In a small two-stroke running at 8,100 rpm, this pin joins piston and conrod and passes on 8.7 kN at each firing. Measured from its middle, a caged needle bearing of 12 mm bore and 13 mm width runs directly on it, the piston's bosses begin 7 mm out on either side with a bore of 11.97 mm, and circlip grooves start at 19.1 mm. It works hot, with only oil mist to lubricate it, and adds to the mass that is thrown to and fro; 200 a year.

Needles roll straight on this pin, so its surface is a bearing race. That calls for 100Cr6, turned, hardened and then ground to 11.99 mm: free to run in the needles and 0.02 mm tight in the piston.

At 38 mm it fills the space between the circlips with 0.1 mm to spare at each end. Cold, the press fit keeps it from sliding. But the aluminium piston grows faster than the steel: 180 K of warming opens the bore against the pin by 12 mm x 0.0000095 x 180 = 0.02 mm, so near 200 C the grip is gone. From there on the circlips hold the pin, and the small gap keeps its knocks light.

A 7 mm bore takes out 11 g, and costs little strength. If each boss carries half the load at its middle, the bending moment is 4,350 N x 9.75 mm = 42 N m, and over a section modulus of 150 mm³ that is about 280 MPa. Shear is 4,350 / 74.4 = 58 MPa. Hardened bearing steel carries both with ease. The outer edges have 0.5 mm chamfers, so the pin starts into the tight bosses without scraping them.

CAD program (CadQuery, mm):

```python
"""Gudgeon pin, along z from one end; its middle lies at z = 19."""

import cadquery as cq

LEAD_IN = 0.5
SMALL_END = (12, 16, 13, 14)


def pin_section(d, bore, length):
    return [(bore / 2, 0), (d / 2 - LEAD_IN, 0), (d / 2, LEAD_IN), (d / 2, length - LEAD_IN), (d / 2 - LEAD_IN, length), (bore / 2, length)]


GUDGEON_PIN = (SMALL_END[0] - 0.01, 7, 38)
section = pin_section(*GUDGEON_PIN)

result = cq.Workplane("XZ").polyline(section).close().revolve(360, (0, 0), (0, 1))
```
